- Squeezes a slotted hub neck onto a 24 mm motor shaft, so that friction carries 64 Nm.
- Datum: a step on the hub that the collar rests against; distances run toward the motor.
- Neck: 26.47 outside, 1.2 wall, ending at 24.5. Four slots at 90 degrees, 2.4 wide, run from 8 behind the step to 12.5 in front of it, with round ends.
- The tightening tool, a 5 mm hexagon key, comes from the side, square to the axis. Its line is 7.5 from the step and 17.5 off the axis.
- The collar turns in a 73 mm cavity, at up to 6,500 rpm, and should be balanced.
- When loose, it must stay in place in any attitude and still let the motor shaft slide in.
- Dry space, -25 to 90 °C; 1,500 a year.

One M6 screw, of class 12.9 because an 8.8 would yield at this load, has to supply the whole grip, so the collar is tempered 42CrMo4, turned to 47 x 15 and slit 2 mm wide. At 16 Nm the screw pulls about 13.3 kN. An ideal band would then hold 2π × 0.12 × 13.3 kN × 0.012 m = 120 Nm; bending in collar and neck uses part of this, so the grip needs a test.

The 26.5 bore touches only the 7 mm next to the step. The rest opens to 27, so the force falls near the middle of the slots, where the neck gives most.

The screw's line passes close outside the bore. An 11 mm counterbore gives its head a flat seat 7.5 from the slit's middle, and an M6 x 20 screw then has 11.5 mm of thread.

A 2 mm cross hole takes a spring pin whose tip sits in a slot's end and holds the loose collar. Three 5 mm holes, 12 deep, balance the slit and counterbore.

The part in CadQuery (millimetres):

```python
"""Clamp collar.

z = 0 is its motor end and z = 15 its face on the hub's step, the brief's datum.
Names in _Y are distances from the motor's flange face, toward the step.
"""

import math
import cadquery as cq

EDGE, FINE_EDGE = 0.5, 0.3  # edge breaks
LEAD = 1  # lead-in chamfer
CLAMP_SCREW = (6, 20, 10, 5)  # tightened to 16 Nm
COLLAR_PIN = (2, 10, 0.4, 0.45)
CLEARANCE = {6: 6.6, 8: 9}
RECESS_L = 4.5
CLAMP_Y, CLAMP_DROP = 21.5, 17.5  # the clamp screw's line: from the motor's face, and off the axis
HUB_Y = RECESS_L
NECK_D = 26.5
SLOT_W = 2.4
SLOT_FROM = 12
SLOT_ANGLES = range(5, 360, 90)
COLLAR_D, COLLAR_W, SLIT_W = 47, 15, 2
COLLAR_Y = CLAMP_Y - COLLAR_W / 2
COLLAR_MOUTH_D, COLLAR_MOUTH_L = 27, 8  # clear of the neck, so that the collar grips the middle of the slots
COLLAR_PIN_Y = HUB_Y + SLOT_FROM + SLOT_W / 2
COLLAR_PIN_ANGLE = SLOT_ANGLES[2]
SINK_D, CLAMP_SEAT = 11, 7.5  # M6 counterbore, and its floor from the slit
SPOT_D, SPOT_L, SPOT_R, SPOT_ANGLES = 5, 0.3, 18, (-40, -65, -115)  # shallow marks in the face
BALANCE_L, BALANCE_ANGLES = 12, (-65, -115, -150)  # holes from behind that balance slit and counterbore
COLLAR_OUTSIDE = [(COLLAR_D, 0), (COLLAR_D, COLLAR_W)]
COLLAR_BORE = [(COLLAR_MOUTH_D, 0), (COLLAR_MOUTH_D, COLLAR_MOUTH_L - LEAD), (NECK_D, COLLAR_MOUTH_L), (NECK_D, COLLAR_W)]


def polar(radius, angle):
    return radius * math.cos(math.radians(angle)), radius * math.sin(math.radians(angle))


SPOTS = [polar(SPOT_R, a) for a in SPOT_ANGLES]
BALANCE_HOLES = [polar(SPOT_R, a) for a in BALANCE_ANGLES]


def drilled(d, depth):
    """A blind hole down from z = 0, with the point of a 140 degree drill."""
    point = d / 2 * math.tan(math.radians(20))
    return (
        cq.Workplane("XZ")
        .polyline([(0, 0), (d / 2, 0), (d / 2, -depth), (0, -depth - point)])
        .close()
        .revolve(360, (0, 0, 0), (0, 1, 0))
    )


thread = CLAMP_SCREW[0]

# turned ring
collar = (
    cq.Workplane("XZ")
    .polyline([(d / 2, z) for d, z in COLLAR_OUTSIDE + COLLAR_BORE[::-1]])
    .close()
    .revolve(360, (0, 0, 0), (0, 1, 0))
)
collar = (
    collar.faces("<Z or >Z").edges("%CIRCLE")
    .filter(lambda e: e.radius() > SPOT_R)
    .chamfer(EDGE)
)
collar = (
    collar.faces("<Z or >Z").edges("%CIRCLE")
    .filter(lambda e: e.radius() < SPOT_R)
    .chamfer(FINE_EDGE)
)

# clamp screw: counterbore, clearance up to the slit, thread beyond it
seat = cq.Workplane("YZ", origin=(CLAMP_SEAT, CLAMP_DROP, COLLAR_W / 2))
collar = (
    collar.cut(seat.circle(SINK_D / 2).extrude(COLLAR_D))
    .cut(seat.circle(CLEARANCE[thread] / 2).extrude(-CLAMP_SEAT))
    .cut(seat.circle(thread / 2).extrude(-COLLAR_D))
)

# slit
collar = collar.cut(
    cq.Workplane("XY").box(SLIT_W, COLLAR_D, COLLAR_W, centered=(True, False, False))
)

# spots and balance holes
collar = collar.cut(
    cq.Workplane("XY").pushPoints(SPOTS).circle(SPOT_D / 2).extrude(SPOT_L)
)
for x, y in BALANCE_HOLES:
    collar = collar.cut(drilled(SPOT_D, BALANCE_L).translate((x, y, COLLAR_W)))

# pin hole
collar = collar.cut(
    cq.Workplane("YZ", origin=(0, 0, COLLAR_PIN_Y - COLLAR_Y))
    .circle(COLLAR_PIN[0] / 2)
    .extrude(COLLAR_D)
    .rotate((0, 0, 0), (0, 0, 1), COLLAR_PIN_ANGLE)
)

result = collar
```
